- Wall of the boiler in a small oil diffusion pump. Below the boiler floor it also encloses the heater.
- Heights are from the pump's base plane, angles from the foreline, seen from above.
- Joint flange, 304L: underside at 121 mm, with an 89.4 mm socket 1 mm deep; bore 85 mm.
- Floor, 304L: 86.1 mm disc, edge 1.5 mm thick, its top at 42 mm. The atmosphere pushes it upward.
- Foreline tube: 20 mm outside, axis at 102.5 mm.
- Heater pack: 85.5 mm cover, screw heads down to 2.3 mm. Its leads leave opposite the foreline at 12.7 mm, through a bush with an 8 mm shank.
- Nameplate: 3 mm rivets at 17.5 mm, 1° anticlockwise and 151° clockwise.
- Inside stands a 79 mm bell, with a ring of oil about 3 mm wide round it.
- Vacuum above the floor, helium tight. Floor 250 °C, flange at most 120 °C.
- 400 a year.

The shell must hold vacuum and keep the boiler's heat away from the joint. Stock 304L tube, 88.9 × 2 mm, does both. From floor to flange it passes 16 × 546×10⁻⁶ × 130 / 0.079 = 14 W; aluminium would pass ten times that. The hoop stress is only 0.1 × 44.45 / 2 = 2.2 MPa.

The tube is sawn and faced to 122 mm. Its 84.9 mm bore leaves 2.95 mm for the oil round the bell. From below it is bored to 86.3 mm, up to a shoulder at 42 mm. The shoulder sets the floor's height and takes the atmosphere's push, 0.1 × π/4 × 86² = 580 N, so the weld needn't. The skirt left below is 1.3 mm thick, which is enough because no vacuum acts on it.

The foreline hole is 20.3 mm, so tube fits as it is sold. The lead hole is 8.3 mm and the two rivet holes are 3.1 mm.

The model, in CadQuery:

```python
"""Boiler shell."""

import math

import cadquery as cq

PIPE_PLAY = 0.3
SHELL_D, SHELL_WALL = 88.9, 2
JOINT_Z = 127.5
FLANGE_T = 6.5
FLANGE_SOCKET = 1
FLOOR_Z = 38
FLOOR_RIM = 4
SEAT_D = 86.3
LEAD_HOLE, LEAD_Z = 8.3, 12.7
SHELL_BORE = SHELL_D - 2 * SHELL_WALL
SHELL_H = JOINT_Z - FLANGE_T + FLANGE_SOCKET
PIPE_D = 20
STUB_Z = 102.5
NAME_Z = 1
NAME_H = 33
NAME_AT = -75
RIVET_SPAN = 152
RIVET_HOLE = 3.1
RIVET_Z = NAME_Z + NAME_H / 2
RIVET_ANGLES = [NAME_AT - RIVET_SPAN / 2, NAME_AT + RIVET_SPAN / 2]
BASE_Z = FLOOR_Z + FLOOR_RIM


def radial(angle, z):
    """A workplane whose z axis points away from the pump's axis."""
    a = math.radians(angle)
    return cq.Workplane(
        cq.Plane(origin=(0, 0, z), xDir=(0, 0, 1), normal=(math.cos(a), math.sin(a), 0))
    )


result = (
    cq.Workplane("XY")
    .circle(SHELL_D / 2)
    .circle(SHELL_BORE / 2)
    .extrude(SHELL_H)
    .cut(cq.Workplane("XY").circle(SEAT_D / 2).extrude(BASE_Z))
    .cut(radial(0, STUB_Z).circle((PIPE_D + PIPE_PLAY) / 2).extrude(SHELL_D))
    .cut(radial(180, LEAD_Z).circle(LEAD_HOLE / 2).extrude(SHELL_D))
)
for angle in RIVET_ANGLES:
    result = result.cut(radial(angle, RIVET_Z).circle(RIVET_HOLE / 2).extrude(SHELL_D))
```
